A loaded trolley must not roll down its slightly sagging track, so two pads rub on the steel roof above it. Each is guided in an 8 mm vertical hole in the top edge of a 12 mm trolley plate; that edge is 9 mm below the roof. A 7.6 mm spring in the hole pushes up with 73 N, its top 22 mm below the roof. About 20 N of drag is wanted from each pad, the same in both directions. The two holes are 30 mm apart. A welded seam runs along the middle of the roof, right above the pads. Roof height varies a little along the track, which is dry but dusty. Yearly need: 300.

Phenolic laminate on steel rubs at a coefficient of about 0.3, so 73 N gives 22 N of drag; this needs a test with real dust. It also spares the steel roof, and turns cleanly from rod.

The head is 20 mm across, which leaves 10 mm to its neighbour. It is 6 mm thick, so 3 mm remain between head and plate for the pad to sink where the roof is low.

A 2 mm chamfer round the rubbing face lets the pad ride over weld spatter and small steps. The remaining 16 mm face carries 73 / 201 = 0.36 MPa. That needs a seam flush with the roof's underside: the pad runs along it, not over it, and a proud root would carry the pad alone and wear a groove in it.

The 7.8 mm stem slides in its hole with 0.2 mm of play. At 16 mm long it reaches the spring, and 13 mm of it lies in the plate.

CAD program (build123d, mm):

```python
"""Drag pad, rubbing face up; z = 0 is the underside of its head, 6 mm below the roof. Its drag keeps the loaded trolley from rolling down the track's sag."""

from build123d import *

PAD_D = 20
PAD_T = 6
PAD_EDGE = 2
PAD_STEM_D = 7.8
PAD_STEM_L = 16
UP = (Align.CENTER, Align.CENTER, Align.MIN)


def disc(d, z0, z1, mode=Mode.ADD):
    with Locations((0, 0, z0)):
        Cylinder(d / 2, z1 - z0, align=UP, mode=mode)


def rims(part, d, *zs):
    """The circular edges of that diameter at those heights."""
    return [e for e in part.edges().filter_by(GeomType.CIRCLE) if abs(2 * e.radius - d) < 0.005 and any(abs(e.arc_center.Z - z) < 0.005 for z in zs)]


with BuildPart() as p:
    disc(PAD_D, 0, PAD_T)
    disc(PAD_STEM_D, -PAD_STEM_L, 0)
    chamfer(rims(p, PAD_D, PAD_T), PAD_EDGE)
    chamfer(rims(p, PAD_STEM_D, -PAD_STEM_L), 0.3)

result = p.part
```
